This link keeps a palletizing robot's wrist level. It joins two parallel 35 mm pins, 990 mm apart. Datum: the first pin's axis, x toward the second, y along the pins from the link's near face, z up.

The first pin stands in a lug whose face is at y 54, the second in one at y -4. On each pin sit, from the lug's side: a seal of 62 x 8 in 9 mm, two taper roller bearings of 72 x 18.25, a 0.5 shim, and a cap with a 4 mm spigot and six M5 on an 85 circle.

Allow 5 kN, push or pull, with accelerations. With the arm folded, a round of 144 mm radius comes up beneath, its centre at x 306, z -110. At the other end of travel a rubber buffer meets the first eye, 52 mm from its axis. Dusty hall; 300 a year.

A straight bar would foul the round beneath it by about 60 mm. So the middle line is an arc that rises 88 mm, and a bar 56 mm deep then passes with 12 mm to spare.

The bow makes the 5 kN bend the bar: 5,000 N x 0.088 m = 440 N m. The bar is 40 mm thick, with 11 mm flanges and a 12 mm web, and sees about 30 MPa with the direct load.

Sand-cast ductile iron gives the arc, the pockets and the eyes in one piece, with draft both ways from the middle. The eyes are 50 mm wide, exactly the stack of seal, bearings, shim and spigot. Their 52 mm radius meets the buffer and leaves 16 mm of wall for the M5 threads.

The lugs stand on opposite sides, so one eye is bored from the near face and the other from the far one. Both are bored on one fixture, which holds their spacing.

The model, in CadQuery:

```python
"""Upper rod."""

import math
import cadquery as cq

DRAFT = 1.5  # degrees, on faces that leave the sand
BLEND = 5  # inside corners of castings
LEAD = 0.8  # lead-in chamfer of bores and spigots
EDGE_BREAK = 0.8  # chamfer round the faced bosses of castings
FOREARM = 990
EYE_R = 52
EYE_W = 50
SEAL_LAND = 9
ROD_T = 40
UPPER_ROD_W = 56
ROD_FLANGE = 11
ROD_WEB = 12
ROD_BOW = 88  # clears the round that comes up beneath with the arm folded
BEARING_OUTER = 72
SEAL_OUTER = 62
CAP_CIRCLE = 85
CAP_SCREW, CAP_PITCH, CAP_DRILL = 5, 0.8, 4.2

BOW_R = ((FOREARM / 2) ** 2 + ROD_BOW ** 2) / (2 * ROD_BOW)
BOW_ANGLE = math.asin(FOREARM / 2 / BOW_R)


def polar(r, degrees):
    return r * math.cos(math.radians(degrees)), r * math.sin(math.radians(degrees))


def middle_line(u, across=0, on=0):
    """The place at a fraction of the rod's length, moved across its middle line and on along it."""
    angle, r = (2 * u - 1) * BOW_ANGLE, BOW_R + across
    return (FOREARM / 2 + r * math.sin(angle) + on * math.cos(angle),
            ROD_BOW - BOW_R + r * math.cos(angle) - on * math.sin(angle))


def band(y, width, start, end):
    """A strip with round ends along a rod's middle line, between two fractions of its length."""
    half, mid = width / 2, (start + end) / 2
    return (
        cq.Workplane("XZ", origin=(0, y, 0))
        .moveTo(*middle_line(start, -half))
        .threePointArc(middle_line(mid, -half), middle_line(end, -half))
        .threePointArc(middle_line(end, 0, half), middle_line(end, half))
        .threePointArc(middle_line(mid, half), middle_line(start, half))
        .threePointArc(middle_line(start, 0, -half), middle_line(start, -half))
        .close()
        .val()
    )


def strip(start, end, rows):
    """A bar through bands of (height from the middle, width)."""
    wires = [band(EYE_W / 2 + y, w, start, end) for y, w in rows]
    return cq.Workplane(obj=cq.Solid.makeLoft(wires, True))


def turned(profile):
    """A solid of revolution about y, of (radius, height) corners."""
    return cq.Workplane("XY").polyline(profile).close().revolve(360, (0, 0, 0), (0, 1, 0))


# A bar between two eyes, with a rib across its middle and pockets in both sides
half, web = ROD_T / 2, ROD_WEB / 2
width, pocket = UPPER_ROD_W, UPPER_ROD_W - 2 * ROD_FLANGE
body = strip(0, 1, ((-half, width - 7), (3 - half, width - 1), (0, width), (half - 3, width - 1), (half, width - 7)))
for start, end in ((0.1, 0.47), (0.53, 0.9)):
    for way in (-1, 1):
        body = body.cut(strip(start, end, ((way * web, pocket - 8), (way * (web + 3), pocket - 2), (way * (half + 1), pocket))))

# The eyes, drafted both ways from the parting
wide = EYE_R + EYE_W / 2 * math.tan(math.radians(DRAFT))
eye = turned([(0, 0), (EYE_R, 0), (wide, EYE_W / 2), (EYE_R, EYE_W), (0, EYE_W)])
body = body.union(eye.rotate((0, 0, 0), (0, 1, 0), 180)).union(eye.translate((FOREARM, 0, 0)))

# The inside corners where the bar runs into the eyes
for x0, x1 in ((25, 60), (FOREARM - 60, FOREARM - 25)):
    body = body.edges(cq.selectors.BoxSelector((x0, 4, -20), (x1, EYE_W - 4, 50), boundingbox=True)).fillet(BLEND)

# A bearing bore from the cap's side, with the seal's bore at its bottom
bearing_r, seal_r = BEARING_OUTER / 2, SEAL_OUTER / 2
bore = turned([
    (0, 0), (bearing_r + LEAD, 0), (bearing_r, LEAD), (bearing_r, EYE_W - SEAL_LAND),
    (seal_r, EYE_W - SEAL_LAND), (seal_r, EYE_W - LEAD), (seal_r + LEAD, EYE_W), (0, EYE_W),
])

# The chamfers of the eye's rims
over = 0.5
rim = [(EYE_R - EDGE_BREAK - over, -over), (EYE_R + over, -over), (EYE_R + over, EDGE_BREAK + over)]
rims = [turned(rim), turned([(r, EYE_W - y) for r, y in rim])]

# Holes tapped for the cap's screws
deep = math.ceil(2 * CAP_SCREW + 1.5 * CAP_PITCH)
depth, r = deep + 2 * CAP_PITCH, CAP_DRILL / 2
screw = turned([(0, 0), (CAP_SCREW / 2, 0), (CAP_SCREW / 2, deep), (r, deep), (r, depth), (0, depth + 0.6 * r)])
screws = []
for k in range(6):
    x, z = polar(CAP_CIRCLE / 2, 60 * k)
    screws.append(screw.translate((x, 0, z)))

# The eyes take their caps on opposite sides
centre = (FOREARM / 2, EYE_W / 2)
for tool in (bore, *rims, *screws):
    body = body.cut(tool).cut(tool.rotate((*centre, 0), (*centre, 1), 180))

# for the fixture
fixture = (
    cq.Workplane("XZ", origin=(0, (EYE_W + ROD_WEB) / 2, 0))
    .pushPoints([middle_line(u) for u in (0.13, 0.4, 0.6, 0.87)])
    .circle(8 / 2)
    .extrude((ROD_T + ROD_WEB) / 2)
)

result = body.cut(fixture)
```
